The axle of a towed farm sprayer carries two parallel frame rails, each 60 mm wide and centred 325 mm from the machine's middle, with their undersides 30 mm above the wheel axis. At each end it takes a bought wheel stub with a 50 mm square shank, 110 mm long, which lies on the wheel axis and starts 355 mm from the middle; two 6 mm ribs of the fan casing also end against its rear, 31 mm behind the wheel axis, 149 mm left and 89 mm right of the middle. Each wheel, 470 mm out, bears 6 kN and three times that in ruts, outdoors in copper and sulphur spray, and 40 axles are needed a year.

Between the rails the bending moment is 6 kN × (470 − 325) mm = 870 N m, and 2.6 kN m in a rut. A 60 × 60 × 4 tube has 14.5 cm³, so it sees 60 and 180 MPa. S355 keeps that at half of yield.

The tube is sawn to 710 mm, flush with the starts of the shanks. Its bore is 52 mm, nominally, and takes the 50 mm shank, but the seam's inner bead would be in the way. Seven overlapping 20 mm holes at 16 mm pitch therefore cut the seam out along the shank's length. The slot is then welded shut on the shank. One more 20 mm hole in the opposite wall, 85 mm in, takes a plug weld.

The slots lie in the front wall, at mid-height, where vertical bending stresses the tube least. Paint protects the outside, but it doesn't reach the bore, and round the shank each mouth is open by 1 mm above and below and 2 mm behind. Each mouth must therefore be welded to the shank all round before painting, to keep the spray out.

The part in CadQuery (millimetres):

```python
"""Axle. z runs along it to the right from the machine's middle, x points forward and y up; x = 0 is 1 mm behind the wheel axis, so that the shanks lie against the front wall."""

import cadquery as cq

MAST_X = 325
RAIL = (60, 100, 4)
FRAME_HALF = MAST_X + RAIL[0] / 2
LIGHT_TUBE = (60, 60, 4)
SHANK_L = 110
SEAM_HOLES, PLUG_WELD_D, PLUG_WELD_AT = range(8, SHANK_L, 16), 20, 85  # a chain-drilled slot takes the tube's weld bead away, and is welded shut on the shank


def box_tube(size, length, start=0, radius=None):
    (width, height, wall), radius = size, radius or 1.5 * size[2]
    plane = cq.Workplane("XY", origin=(0, 0, start))
    outside = plane.rect(width, height).extrude(length).edges("|Z").fillet(radius)
    inside = plane.rect(width - 2 * wall, height - 2 * wall).extrude(length).edges("|Z").fillet(radius - wall)
    return outside.cut(inside)


def shank_socket(tube, end, way):
    """At the end of a tube that runs out along way: the slot in its +x wall, which has the seam, and the plug weld's hole across from it."""
    for inward in SEAM_HOLES:
        hole = cq.Workplane("YZ", origin=(0, 0, end - way * inward)).circle(PLUG_WELD_D / 2).extrude(LIGHT_TUBE[0])
        tube = tube.cut(hole)
    plug = cq.Workplane("YZ", origin=(0, 0, end - way * PLUG_WELD_AT)).circle(PLUG_WELD_D / 2).extrude(-LIGHT_TUBE[0])
    return tube.cut(plug)


axle = box_tube(LIGHT_TUBE, 2 * FRAME_HALF, -FRAME_HALF)
for s in (-1, 1):
    axle = shank_socket(axle, s * FRAME_HALF, s)

result = axle
```
